Design the underside cover of a 107 g classroom quadcopter; 30,000 are needed a year. Datum: floor z = 0, centre between the rotors, nose toward −y. The frame's lower edge lies at z = 13, with straight sides at x = ±21.3 and rounded ends at y = −39.6 and 38.8; its inner side faces are at x = ±20.2. Its screw bosses, for 1.4 mm screws, end at z = 12 at (±16, −22.1) and (±12.4, 32.1). A camera head 13.4 mm wide swings through the nose ahead of y = −30.7. Its 3 mm pivot stubs, at y = −41.4, z = 19, lie in frame slots open below, between x = ±7.3 and ±8.4, and must be kept in against 3.5 N each in a fall. A lens at (0, 6.6) reaches down to z = 9.1, and a height sensor at (0, 0.2) needs a 6 × 4 mm view. A 20 × 19 mm heat plate at (0, 19.5), z = 10.4, needs air. Stay 5 mm off the floor.

The cover closes the body, holds the head's pivots and lets air and two sensors through. PC-ABS takes knocks, and injection moulding forms it all in one shot with no slides.

The shell is 5 mm deep with a 1 mm floor at z = 8, so it clears the ground by 8 mm. The nose is cut out 14.4 mm wide back to y = −30.2. Beside the cut, two lugs carry tongues that rise into the frame's slots and end in a 3.2 mm hollow under each stub, so closing the belly also closes the bearings.

Eight slots of 18 × 1.3 mm lie under the heat plate, with 1.5 mm webs between them, and eight short ones under the nose. The lens gets a 6 mm hole, the height sensor a 6.4 × 4.4 mm one. Screw heads sink into 3.1 mm counterbores over 1 mm of plastic. Four tabs rise 1.2 mm above the seam, about 0.15 mm inside the frame's walls, and centre the shell.

The part in CadQuery (millimetres):

```python
"""Belly shell."""

from math import radians, tan
import cadquery as cq

DRAFT = 0.7
WALL = 1.0
SIDES = (1, -1)
SEAM_Z = 13
BODY = (21.3, -39.6, 38.8, -21, 26)
BODY_FULL = (0.74, 0.73)
BELLY_Z = 8
BELLY = [(BELLY_Z, 4.6), (8.7, 2.5), (10, 1.0), (11.5, 0.25), (SEAM_Z, 0)]  # height, inset
PIVOT_Y = -41.4
PIVOT_Z = 19
RECESS_HALF = 7.2
CHEEK_X = 9.7
STUB_D, STUB_END, STUB_PLAY = 3, 8.4, 0.2
CLEAR_D = 1.6
COUNTERBORE_D = 3.1
BELLY_SCREWS, BELLY_BOSS_Z = [(s * x, y) for x, y in ((16, -22.1), (12.4, 32.1)) for s in SIDES], 12
CAN_Y = 19.5
FLOW_AT = (0, 6.6)
RANGER_AT = (0, 0.2)


def block(x0, x1, y0, y1, z0, z1, draft=DRAFT):
    """A box that runs from z0 up or down to z1, and narrows on its way by the draft."""
    less = 2 * abs(z1 - z0) * tan(radians(draft))
    width, depth = abs(x1 - x0), abs(y1 - y0)
    return (
        cq.Workplane("XY", origin=((x0 + x1) / 2, (y0 + y1) / 2, z0))
        .rect(width, depth)
        .workplane(offset=z1 - z0)
        .rect(width - less, depth - less)
        .loft(ruled=True)
    )


def post(at, d, start, end, draft=DRAFT):
    """A round boss or pin, of diameter d at start, narrowing toward end by the draft."""
    length = abs(end - start)
    way = cq.Vector(0, 0, 1 if end > start else -1)
    cone = cq.Solid.makeCone(d / 2, d / 2 - length * tan(radians(draft)), length, cq.Vector(*at, start), way)
    return cq.Workplane(obj=cone)


def plan(z, half, front, rear, fore, aft, full, inset=0.0):
    """A plan outline with straight sides between fore and aft, and ends as full as given."""
    half, front, rear = half - inset, front + inset, rear - inset
    nose_y = fore + (front - fore) * full[0]
    tail_y = aft + (rear - aft) * full[1]
    return (
        cq.Workplane("XY", origin=(0, 0, z))
        .moveTo(0, front)
        .bezier([(half * full[0], front), (half, nose_y), (half, fore)], includeCurrent=True)
        .lineTo(half, aft)
        .bezier([(half, tail_y), (half * full[1], rear), (0, rear)], includeCurrent=True)
        .bezier([(-half * full[1], rear), (-half, tail_y), (-half, aft)], includeCurrent=True)
        .lineTo(-half, fore)
        .bezier([(-half, nose_y), (-half * full[0], front), (0, front)], includeCurrent=True)
        .close()
    )


def belly_form(inset=0.0):
    rows = [(z + inset * (1 - (z - BELLY_Z) / (SEAM_Z - BELLY_Z)), less + inset * min(0.4 + (z - BELLY_Z) / 3, 1.1)) for z, less in BELLY]
    if inset:
        rows[-1] = (SEAM_Z + 0.5, rows[-1][1])
    return cq.Workplane(obj=cq.Solid.makeLoft([plan(z, *BODY, BODY_FULL, less).val() for z, less in rows]))


def pivot_tongue():
    """The lug and tongue that close one of the frame's slots under the head's stub."""
    lug = block(RECESS_HALF + 0.1, CHEEK_X - 0.1, PIVOT_Y - 1.7, -37.7, SEAM_Z, SEAM_Z - 1.9)
    tongue = block(RECESS_HALF + 0.1, STUB_END, PIVOT_Y - STUB_D / 2, PIVOT_Y + STUB_D / 2, SEAM_Z, PIVOT_Z - 1)
    stub = cq.Workplane("YZ").center(PIVOT_Y, PIVOT_Z).circle((STUB_D + STUB_PLAY) / 2).extrude(CHEEK_X)
    return lug.union(tongue).cut(stub)


def make_belly():
    belly = (
        belly_form()
        .cut(belly_form(WALL))
        .cut(block(-RECESS_HALF, RECESS_HALF, -50, -30.2, BELLY_Z - 1, SEAM_Z + 1, -DRAFT))
    )
    tongue = pivot_tongue()
    belly = belly.union(tongue).union(tongue.mirror("YZ"))

    boss_limit = belly_form(WALL / 2)
    for at in BELLY_SCREWS:
        boss = post(at, COUNTERBORE_D + 1.9, BELLY_BOSS_Z, BELLY_Z, -DRAFT).intersect(boss_limit)
        belly = belly.union(boss).cut(post(at, COUNTERBORE_D, BELLY_BOSS_Z - WALL, BELLY_Z - 1, -DRAFT))
    belly = belly.cut(
        cq.Workplane("XY", origin=(0, 0, BELLY_Z)).pushPoints(BELLY_SCREWS).circle(CLEAR_D / 2).extrude(SEAM_Z - BELLY_Z)
    )

    # Tabs that centre it in the frame
    for y in (-15, 19):
        tab = block(19.05, 20.1, y - 2.5, y + 2.5, 9.9, SEAM_Z + 1.2).union(
            block(19.6, 20.5, y - 2.4, y + 2.4, 10.8, SEAM_Z)
        )
        belly = belly.union(tab).union(tab.mirror("YZ"))

    # Vents, and the openings for the flow camera and the height sensor
    depth = WALL + 1.5
    for y, length in ((CAN_Y, 18), (-22, 7)):
        belly = belly.cut(
            cq.Workplane("XY", origin=(0, y, BELLY_Z - 1)).rarray(2.8, 1, 8, 1).slot2D(length, 1.3, 90).extrude(depth)
        )
    flow = cq.Workplane("XY", origin=(*FLOW_AT, BELLY_Z - 1)).circle(3).extrude(depth)
    ranger = (
        cq.Workplane("XY", origin=(*RANGER_AT, BELLY_Z - 1))
        .rect(6.4, 4.4)
        .extrude(depth)
        .edges("|Z")
        .fillet(1.2)
    )
    return belly.cut(flow).cut(ranger)


result = make_belly()
```
